The torso of a humanoid stands on its pelvis by this one short column, which stays in view. It has a fixed height of 36 mm between the pelvis's top face and the underside of the torso's base.

Both faces have a 23 mm round socket on the column's axis, at least 2.5 mm deep. Four M5 screws come down from the torso into threads in the pelvis, on a radius of 15.8 mm, at 37°, 143°, 233° and 307° from the robot's left towards its back. Two 7 mm and two 5 mm cables pass down the middle.

Bending reaches 60 N m in any direction, with both arms loaded and the torso leaning. The pelvis offers a seat 66 mm across; the trim above leaves a hole of 42 mm. One per robot, 100 a year.

Everything here is round about one axis, so I turn it from 6061-T6 bar and then drill four holes.

The cables set the bore at 20 mm. A 2 mm high rim at each end, 22.96 mm across, centres the column in its sockets. The trim's hole limits the stem to 40 mm, which leaves 1.45 mm outside each 5.5 mm screw hole. That is thin, but the screws clamp the stem and don't load the hole walls.

At 60 N m the stem sees about 60,000 / 5,300 = 11 MPa. If it tilts about its edge, the worst screw gains about 1.1 kN, well within an M5's preload.

At the bottom the foot widens to 61 mm, with a bevelled edge, and spreads the load on the pelvis. As the part is seen, it is polished rather than painted.

The part in CadQuery (millimetres):

```python
"""Waist collar. z counts up from the robot's hip axis, so the pelvis's top face is at z = 136; x points to the robot's left and y to its back."""

import math
import cadquery as cq

CLEARANCE = {2.5: 2.9, 3: 3.4, 4: 4.5, 5: 5.5, 6: 6.6, 8: 9}
SLIP = 0.04
LEAD_IN = 0.3
BARREL_Z = (80, 136)
WAIST_TOP = 172
WAIST_D = (61, 40)
WAIST_BORE = 20
WAIST_SCREWS = (15.8, (37, 143, 233, 307))


def polar(r, angle):
    return r * math.cos(math.radians(angle)), r * math.sin(math.radians(angle))


low, (foot, stem), bore = BARREL_Z[1], (d / 2 for d in WAIST_D), WAIST_BORE / 2
pilot = bore + 1.5 - SLIP / 2
radius, angles = WAIST_SCREWS

# The half section (r, z), with a lead-in on each square outside corner.
section = [
    (bore, low - 2 + LEAD_IN), (bore + LEAD_IN, low - 2),
    (pilot - LEAD_IN, low - 2), (pilot, low - 2 + LEAD_IN),
    (pilot, low),
    (foot - LEAD_IN, low), (foot, low + LEAD_IN),
    (foot, low + 6), (foot - 3, low + 9), (stem, low + 9),
    (stem, WAIST_TOP - LEAD_IN), (stem - LEAD_IN, WAIST_TOP),
    (pilot, WAIST_TOP),
    (pilot, WAIST_TOP + 2 - LEAD_IN), (pilot - LEAD_IN, WAIST_TOP + 2),
    (bore + LEAD_IN, WAIST_TOP + 2), (bore, WAIST_TOP + 2 - LEAD_IN),
]

collar = cq.Workplane("XZ").polyline(section).close().revolve(360, (0, 0, 0), (0, 1, 0))

waist_screws = (
    cq.Workplane("XY", origin=(0, 0, WAIST_TOP))
    .pushPoints([polar(radius, angle) for angle in angles])
    .circle(CLEARANCE[5] / 2)
    .extrude(low - WAIST_TOP)
)

result = collar.cut(waist_screws)
```
